We need the piece that joins an overhead running pipe to its hanger. Take the pipe's axis as datum, x to the right and z up. The pipe is 51 mm in diameter. The hanger is a 20 mm round steel bar that comes in level from the right, under the pipe; its end face is at x = 14, its axis at z = -35.5. Some positions also get an 8 mm bar welded on from below, at x = 3, ending at z = -48.

A trolley's keeper passes on the left. It reaches to x = -12, between z = -24.5 and -32.5, and must go by freely. With both wheels near one hanger the load is 1.9 kN downward. The track is steel, welded and then painted, in a wet greenhouse. We need 360 a year.

The pipe must rest on something narrow enough for the keeper to pass, yet deep enough to weld to the hanger's end. I cut it from 10 mm S235 plate by laser. It welds readily to the track and is painted with it, and one flat profile needs no tool.

The plate runs from x = -8 to 14, which leaves the keeper 4 mm. Its top is a 51 mm arc that fits the pipe and gives a weld seam along both sides. The right edge stands flat against the bar's end. The bottom is straight at z = -48, where the 8 mm bar lands.

At x = 14 the plate is 26.7 mm deep. The load acts at most about 14 mm away: 1,900 × 14 = 26.6 Nm on 1,188 mm³ is 22 MPa. The plate is therefore lightly stressed, and its thickness mainly gives the welds room.

The part in FreeCAD (millimetres):

```python
"""Rail shoe, drawn flat: the pipe's axis is the z axis here, and the brief's z (up) is y."""

import FreeCAD as App
import Part
from FreeCAD import Vector

HEAVY_T = 10
RAIL_D = 51
SHOE_X = (-8, 14)
SHOE_Z = (-48, -15)

shoe = Part.makeBox(SHOE_X[1] - SHOE_X[0], SHOE_Z[1] - SHOE_Z[0], HEAVY_T, Vector(SHOE_X[0], SHOE_Z[0], 0))
corner = Vector(SHOE_X[0], SHOE_Z[0], HEAVY_T / 2)
shoe = shoe.makeFillet(4, [e for e in shoe.Edges if e.CenterOfMass.distanceToPoint(corner) < 0.001])
shoe = shoe.cut(Part.makeCylinder(RAIL_D / 2, HEAVY_T))

result = shoe
Part.show(result)
```
